A lid is needed over the control bay of a driverless truck. One person should be able to lift it off together with the hood that sits on it.

The opening is 759 long and 1,044 wide. Measured from its front edge, flat steel rails, 6 thick, support the lid over the first 71 mm and from 708 on; they can be tapped. Between them it spans freely.

The hood weighs about 14 kg. It stands on a steel frame, 606 long and 786 wide outside, 536 × 716 inside, with its middle 361 from the front edge; the hood's walls come down round it, 7 mm further out. The frame can be tapped too. The bay must stay open to the hood for air and cables.

Two bought recessed pulls need holes of 100 × 30, and a hand's room beside the hood. Nobody stands on the lid. Indoors, 40 a year.

With 14 kg of hood on top, the lid's own weight counts. In 4 mm aluminium 5052 it comes to about 5 kg, where steel of that thickness would be over 14. A laser cuts it flat, with no bends, and it is powder-coated.

The sheet is 754 × 1,040, which leaves 2 to 3 mm all round. Under the hood I cut out 480 × 660, so the bay is open and a ledge of 28 mm remains inside the hood's frame. The frame is held by four M6 screws from below, and stiffens the sheet where the opening weakens it.

Four more M6 screws near the corners go into the rails. The pulls' holes lie 460 to each side of the middle, in line with the hood's middle, so lid and hood come up nearly level. Between a pull's hole and the hood some 45 mm are left for the knuckles.

The model, in build123d:

```python
"""Rear lid. x runs rearward from the truck's front axle, z up from the floor: the opening's front edge lies at x = 1011, the top of the rails at z = 962."""

from build123d import *

SIDES = (-1, 1)  # left, right
CUT = Mode.SUBTRACT
CLEAR = {3: 3.4, 4: 4.5, 5: 5.5, 6: 6.6, 8: 9, 10: 11, 12: 13.5, 16: 17.5, 20: 22}
SHEET = 2
LID_T = 4
SEAM = 2
DECK_Z = 964
LID_HALF = 520
SEAMS = (140, 1012, 1768)
PORTALS = (SEAMS[0], SEAMS[1], SEAMS[2] + 21)
PANEL_SCREW_X = 52
RAIL_SCREW_Y = (-470, 0, 470)
RAIL_Z = DECK_Z - SHEET
HOOD_X = 1372
HOOD_SCREWS = [(HOOD_X + a * 280, s * 300) for a in SIDES for s in SIDES]
PULLS, PULL_SIZE = [(x, s * 460) for x in (500, HOOD_X) for s in SIDES], (100, 30)


def window(u0, u1, v0, v1, radius, mode=CUT):
    with Locations(((u0 + u1) / 2, (v0 + v1) / 2)):
        RectangleRounded(u1 - u0, v1 - v0, radius, mode=mode)


def holes(diameter, places):
    with Locations(*places):
        Circle(diameter / 2, mode=CUT)


DECK_SCREWS = [(x + s * PANEL_SCREW_X, y) for x in PORTALS for s in SIDES for y in RAIL_SCREW_Y]
REAR_LID_SCREWS = [DECK_SCREWS[k] for k in (9, 11, 12, 14)]

with BuildPart() as part:
    with BuildSketch(Plane.XY.offset(RAIL_Z)):
        window(SEAMS[1] + SEAM / 2, SEAMS[2] - SEAM / 2, -LID_HALF, LID_HALF, 3, Mode.ADD)
        window(HOOD_X - 240, HOOD_X + 240, -330, 330, 15)  # the hood is open to the control bay
        holes(CLEAR[6], REAR_LID_SCREWS + HOOD_SCREWS)
        with Locations(*PULLS[2:]):
            RectangleRounded(*PULL_SIZE, 5, mode=CUT)
    extrude(amount=LID_T)

result = part.part
```
